Inner half of a swinging wheel arm for a floor robot; 100,000 a year.

- **Datum:** the motor shaft, which is also the arm's pivot. x runs to the wheel, y up, z outboard from the motor's face.
- **Motor:** can 24.4 mm across and 30.8 mm long, boss 6.2 mm, M3 threads at y = ±8.5. The can turns in a fixed seat that starts at z = −19.5.
- **Gears:** 2 mm steel pins at x = 11.25, 22.5 and 33.75. The gears' inner faces are at z = 1.9, 4.1 and 6.8; their radius is 8.6 mm.
- **Wheel:** axis at x = 49.15, in a 16 x 5 mm ball bearing at z = −5 to 0. The tyre's radius is 34 mm, from z = −17 to −0.6. The wheel is hollow round the bearing: its spokes start at z = −8, and its hub is 10.5 mm across.
- **Cover:** meets the case at z = 8, with 2.2 mm screws at (10, 16.6), (41, 16.6) and (61, −11.8).
- **Spring:** pulls 13.3 N along x at (0, 31), z = 6.2, all the time.
- **Stop:** a fixed face at y = 14.2 holds the arm when raised. The lever runs in a fixed slot, z = 3.6 to 8.8, whose end at (16.6, 22.8) stops it when the wheel has dropped 31°.
- Grease inside, dust outside; 12 N on the wheel.

The case has to hold five axes in line and carry a spring that never lets go. One ABS moulding does both, so no bracket adds its own error.

- **Box:** a band of 14.2 mm radius round both end axes, with a 1.6 mm floor and walls about 1.7 mm thick. A 0.9 mm lip laps the cover and keeps grease in.
- **Motor sleeve:** 28 mm across, because the tyre passes only 1.15 mm away. It ends at z = −18.8 and leaves the can bare for its seat.
- **Pins:** pressed into bosses that end 0.15 mm below each gear. The first hole runs through the floor, and the motor's face stops its pin.
- **Bearing:** its drafted seat has a shoulder, and epoxy takes up the play.
- **Spring lever:** 5 mm wide and 3.6 mm thick on a broad root. Where it narrows, 13.3 N × 10 mm gives about 9 MPa, low enough for a steady load.
- **Gate clearance:** the floor is 0.3 mm deeper where the first gear's gate mark passes.

CAD program (build123d, mm):

```python
"""Gear case left."""

import functools
import math
from build123d import *

WALL = 2.0
THIN = 1.6
DRAFT = 1.0
RIB_DRAFT = 0.6
ROOT, SMALL_ROOT = WALL / 2, 0.8  # radii in the corners between walls, and at thin walls and bosses
GATE_RELIEF = 0.3
GRIP = 0.03  # interference of steel in plastic
PILOT = 2.3
SMALL_PILOT = 1.7
SIDES = (-1, 1)
FINE = 0.5
COARSE = 0.7
PINION = 12
STEP_TEETH = 33
OUTPUT_TEETH = 32
STEP_PITCH = FINE * (PINION + STEP_TEETH) / 2
GEAR_PINS, PIN_FEET = [STEP_PITCH * k for k in (1, 2, 3)], (0, 0.7, 2)
ARM = GEAR_PINS[-1] + COARSE * (PINION + OUTPUT_TEETH) / 2
ARM_X = 118
ARM_R = 14.2
ARM_SEAM = 8
GEAR_PLANES = (1.9, 4.1, 6.8, 10.6)
GEAR_GATE = (4.6, 0)
ARM_SCREWS = [(10, 16.6), (41, 16.6), (61, -11.8)]
MOTOR_D = 24.4
MOTOR_HOLES = 8.5
WELL_IN = 98.5
LEVER = 31
PULL_X = 124.2
ADD = Mode.ADD
CUT = Mode.SUBTRACT


def about(centre, offset):
    return [(centre[0] + side * offset[0], centre[1] + side * offset[1]) for side in SIDES]


def discs(d, places=((0, 0),)):
    with BuildSketch() as sketch:
        with Locations(*places):
            Circle(d / 2)
    return sketch.sketch


def poly(points, r=0.0):
    with BuildSketch() as sketch:
        with BuildLine():
            Polyline(*points, close=True)
        make_face()
        if r:
            fillet(sketch.vertices(), r)
    return sketch.sketch


def shape(*steps):
    """Sketches combined in turn; a step is a sketch, or a sketch and its mode."""
    with BuildSketch() as sketch:
        for step in steps:
            add(step[0], mode=step[1]) if isinstance(step, tuple) else add(step)
    return sketch.sketch


def hull(*circles):
    """A band round circles (centre, radius) that are listed anticlockwise."""
    on = lambda circle, angle: (circle[0][0] + circle[1] * math.cos(angle), circle[0][1] + circle[1] * math.sin(angle))
    runs = list(zip(circles, circles[1:] + circles[:1]))
    normals = [math.atan2(b[0][1] - a[0][1], b[0][0] - a[0][0]) - math.acos((a[1] - b[1]) / math.dist(a[0], b[0])) for a, b in runs]
    with BuildSketch() as sketch:
        with BuildLine():
            for k, (a, b) in enumerate(runs):
                start, sweep = normals[k - 1], (normals[k] - normals[k - 1]) % (2 * math.pi)
                ThreePointArc(on(a, start), on(a, start + sweep / 2), on(a, start + sweep))
                Line(on(a, normals[k]), on(b, normals[k]))
        make_face()
    return sketch.sketch


def prism(sketch, z0, z1, taper=RIB_DRAFT, on=Plane.XY):
    """The sketch extruded from z0 to z1 of that plane, with its sides drafted inward on the way."""
    solids = []
    for face in sketch.faces():
        solid = Solid.extrude(face.moved(Pos(0, 0, z0)), (0, 0, z1 - z0))
        if taper:
            sides = [side for side in solid.faces() if abs(side.normal_at().Z) < 0.5]
            solid = solid.draft(sides, Plane((0, 0, z0), z_dir=(0, 0, z1 - z0)), taper)
        solids.append(solid.moved(on.location))
    return solids


def pad(sketch, z0, z1, taper=RIB_DRAFT, mode=ADD, on=Plane.XY, twin=False):
    """A drafted extrusion; twin adds its mirror image across x = 0."""
    solids = prism(sketch, z0, z1, taper, on)
    add(solids + [solid.mirror(Plane.YZ) for solid in solids if twin], mode=mode)


def pocket(sketch, z0, z1, taper=RIB_DRAFT, on=Plane.XY, twin=False):
    pad(sketch, z0, z1, taper, CUT, on, twin)


def holes(d, places, z0, z1, on=Plane.XY):
    pad(discs(d, places), z0, z1, 0, CUT, on)


def turned(profile, at=((0, 0),), mode=ADD):
    """A profile of (radius, z) revolved about an axis along z at each place."""
    solid = Solid.revolve(Plane.XZ * poly(profile).face(), 360, Axis.Z).rotate(Axis.Z, 90)
    add([solid.moved(Pos(*place)) for place in at], mode=mode)


def pilots(places, top, bottom, d=PILOT, taper=RIB_DRAFT):
    """Cored holes from top to bottom, each with a lead-in; d holds 3 below the mouth."""
    way, slope = math.copysign(1, bottom - top), math.tan(math.radians(taper))
    turned([(0, top), (d / 2 + 0.4, top), (d / 2 + 2.5 * slope, top + way * 0.5), (d / 2 - (abs(bottom - top) - 3) * slope, bottom), (0, bottom)], places, CUT)


def press_seat(d, mouth, bottom, at=(0, 0)):
    """A seat for a pin that is entered from the +z side: a wider mouth, a lead-in and a straight land."""
    r, land = (d - GRIP) / 2, min(2.7, mouth - bottom - 0.6)
    turned([(0, mouth), (r + 0.4, mouth), (r + 0.3, bottom + land + 0.3), (r, bottom + land), (r, bottom), (0, bottom)], [at], CUT)


def bearing_seat(d, mouth, bottom, at=(0, 0)):
    """A drafted seat with a shoulder; epoxy takes up its play and the moulding's scatter."""
    pilots([at], mouth, bottom, d + 0.14)


def rounded(sketch, z0, z1, taper=RIB_DRAFT, radius=ROOT):
    """A drafted extrusion with round edges, but for those at z0; as a cutter, it leaves a pocket without sharp corners."""
    with BuildPart(mode=Mode.PRIVATE) as body:
        pad(sketch, z0, z1, taper)
        blend(body, radius, radius, z0)
    return body.part


def corners(part, inside=True):
    """The sharp inside edges of a part, or its outside edges."""
    normals = {}
    for face in part.faces():
        for edge in face.edges():
            normals.setdefault(edge, []).append(face.normal_at(edge @ 0.5))
    return ShapeList(edge for edge, (first, *others) in normals.items() if others and first.cross(others[0]).dot(edge % 0.5) * (-1 if inside else 1) > 0.3)


def level(z):
    """Picks the edges that lie at that height."""
    return lambda edge: all(abs((edge @ share).Z - z) < 0.01 for share in (0, 0.4, 1))


def blend(part, inside=0.0, outside=0.0, rim=None):
    """Rounds the inside corners of a body and then its outside corners, but for those of its open rim."""
    for radius, hollow in ((inside, True), (outside, False)):
        edges = corners(part, hollow).filter_by(level(rim), reverse=True) if rim else corners(part, hollow)
        if radius and edges:
            fillet(edges, radius)


def arm_outline(more=0.0):
    return hull(((0, 0), ARM_R + more), ((ARM, 0), ARM_R + more))


def gate_track(x):
    """What the gate of the gear at x sweeps."""
    return discs(2 * GEAR_GATE[0] + 4, [(x, 0)])


def arm_ears():
    return shape(*(hull(((x, y), 2.8), ((x - 0.3 * max(x - ARM, 0), 0.7 * y), 2.9)) for x, y in ARM_SCREWS))


@functools.cache
def make_gear_case_left():
    with BuildPart() as part:
        pad(shape(arm_outline(), arm_ears()), ARM_SEAM, 0, DRAFT)
        lever = [(-10.5, 8), (0, 8), (11, ARM_R - 1), (2.5, 21), (2.5, LEVER + 3), (-2.5, LEVER + 3), (-2.5, 22)]  # for the spring, on a wide root
        pad(poly(lever), ARM_SEAM, 2 * (PULL_X - ARM_X) - ARM_SEAM, DRAFT)
        pad(arm_outline(-1), ARM_SEAM, ARM_SEAM + 0.9, 0)  # lap of the seam
        add(rounded(arm_outline(-1.7), ARM_SEAM + 0.9, THIN, DRAFT, SMALL_ROOT), mode=CUT)
        pocket(gate_track(GEAR_PINS[0]), THIN, THIN - GATE_RELIEF, 45)
        pad(discs(28), 0, WELL_IN + 0.7 - ARM_X, 0.8)  # sleeve round the motor
        pocket(discs(MOTOR_D + 0.1), 0, -20, -0.8)
        pad(discs(20, [(ARM, 0)]), 0, -6.5, DRAFT)
        bearing_seat(16, THIN, -5, (ARM, 0))
        pocket(discs(13.2, [(ARM, 0)]), -5, -6.5, 2)
        for x, plane, foot in zip(GEAR_PINS, GEAR_PLANES, PIN_FEET):
            pad(discs(5, [(x, 0)]), 1, plane - 0.15, DRAFT)
            press_seat(2, plane - 0.15, foot, (x, 0))
        holes(6.3, [(0, 0)], 0, THIN)
        holes(3.3, about((0, 0), (0, MOTOR_HOLES)), 0, THIN)
        holes(1.8, [(0, LEVER)], 0, ARM_SEAM)
        pilots(ARM_SCREWS, ARM_SEAM, 0, SMALL_PILOT, 0.8)
    return part.part


result = make_gear_case_left()
```
